Whoever reloads a printer works beside a vertical plate of mains switchgear, and must meet no live terminal. Datum: the plate's front face (y = 0), its centreline (x = 0) and the lower of two mounting rails (z = 0). The upper rail is at z 160. Both rails are 160 mm long, centred on x 0, and 7.5 mm deep.

- The plate spans x ±84 and z −150 to 282.
- Devices on both rails are 86 mm high and 51 mm deep. Their operating noses, 45 mm high and centred on the rails, reach 68 mm and must stay accessible: 132 mm wide at x 0 on the lower rail, 72 mm wide at x −6 on the upper.
- Enclose two cable-gland nuts, 41 mm across flats, at (−52, 242) and (54, 82).
- Four M4 posts of zinc-plated steel, 55 mm tall, stand at x ±70, z −55 and 268. The plate is earthed.
- Removable only with a tool. 20 a year.

One lid over everything is safer than separate terminal caps, because loose wires are shut in too. It is a pan, laser-cut and folded from 1.5 mm galvanised sheet. A loose wire may touch it, so it must be earthed: its bare zinc, screwed down on the steel posts, bonds it to the plate, and it must not be painted.

The face rests on the 55 mm posts, 4 mm clear of the device bodies, while the noses stand out through it by 11.5 mm. The flanges bring the depth to 56 mm and stop 0.5 mm short of the plate, so the lid seats on its posts and not on its rim. At 164 × 347 mm it covers both gland nuts and stays within the plate.

Two windows, 134 × 47 and 74 × 47 mm, leave 1 mm round the noses, far too little for a finger. The screw holes are 5.5 mm for M4, so the lid can be shifted until the windows sit evenly. Sideways it has only 0.5 mm before a flange meets the rails' ends; beyond that, the devices are slid along their rails. The corners are left open, which saves welding.

The part in CadQuery (millimetres):

```python
"""Switchgear cover. Drawn face up: z = 0 is its outer face, 56.5 in front of the plate, and y runs down, with the lower rail at y = -850. It shuts in every terminal and loose wire; only the units' noses look out."""

import cadquery as cq

CLEAR = {3: 3.4, 4: 4.5, 5: 5.5, 6: 6.6, 8: 9, 12: 13.5}  # ISO 273 medium


def grid(us, vs):
    return [(u, v) for u in us for v in vs]


PANEL = 1.5
GEAR_X = (108, 276)
GEAR_MID = sum(GEAR_X) / 2
RAIL_Z, RAIL_SCREW_X = (1010, 850), (-70, 70)  # EN 60715 rail, 35 x 7.5
MODULE, NOSE_H, SOCKET_W = 18, 45, 44  # DIN 43880
CONTROL_SUPPLY_X = 159
BREAKER_X = 213
SOCKET_X = [GEAR_MID + k * SOCKET_W for k in (-1, 0, 1)]  # printer, computer, screen
GEAR_COVER_X, GEAR_COVER_Z, GEAR_COVER_POST = 82, (783, 1130), 55
GEAR_COVER_SCREWS = grid(RAIL_SCREW_X, (795, 1118))


def folded(width, length, depth, t):
    """Sheet folded down along two sides, with its face on z = 0 and its bends along Y."""
    outside = (
        cq.Workplane("XY", origin=(0, 0, -depth))
        .box(width, length, depth, centered=(True, True, False))
        .edges("|Y and >Z")
        .fillet(2 * t)
    )
    inside = (
        cq.Workplane("XY", origin=(0, 0, -depth))
        .box(width - 2 * t, length, depth - t, centered=(True, True, False))
        .edges("|Y and >Z")
        .fillet(t)
    )
    return outside.cut(inside)


def pan(x, y0, y1, depth, t):
    """Sheet with its face on z = 0 and four flanges down; the corners stay open."""
    corner = 2 * t
    sides = folded(2 * x, y1 - y0 - 2 * corner, depth, t)
    ends = folded(y1 - y0, 2 * (x - corner - t), depth, t).rotate((0, 0, 0), (0, 0, 1), 90)
    return sides.union(ends).translate((0, (y0 + y1) / 2, 0))


noses = [(CONTROL_SUPPLY_X - MODULE / 2, BREAKER_X + MODULE / 2), (SOCKET_X[0] - SOCKET_W / 2, SOCKET_X[2] + SOCKET_W / 2)]

cover = pan(GEAR_COVER_X, -GEAR_COVER_Z[1], -GEAR_COVER_Z[0], GEAR_COVER_POST + PANEL - 0.5, PANEL)
for (x0, x1), z in zip(noses, RAIL_Z):
    window = (
        cq.Workplane("XY")
        .center((x0 + x1) / 2 - GEAR_MID, -z)
        .rect(x1 - x0 + 2, NOSE_H + 2)
        .extrude(-PANEL)
        .edges("|Z")
        .fillet(1)
    )
    cover = cover.cut(window)

screws = (
    cq.Workplane("XY")
    .pushPoints([(x, -z) for x, z in GEAR_COVER_SCREWS])
    .circle(CLEAR[5] / 2)
    .extrude(-PANEL)
)

result = cover.cut(screws)
```
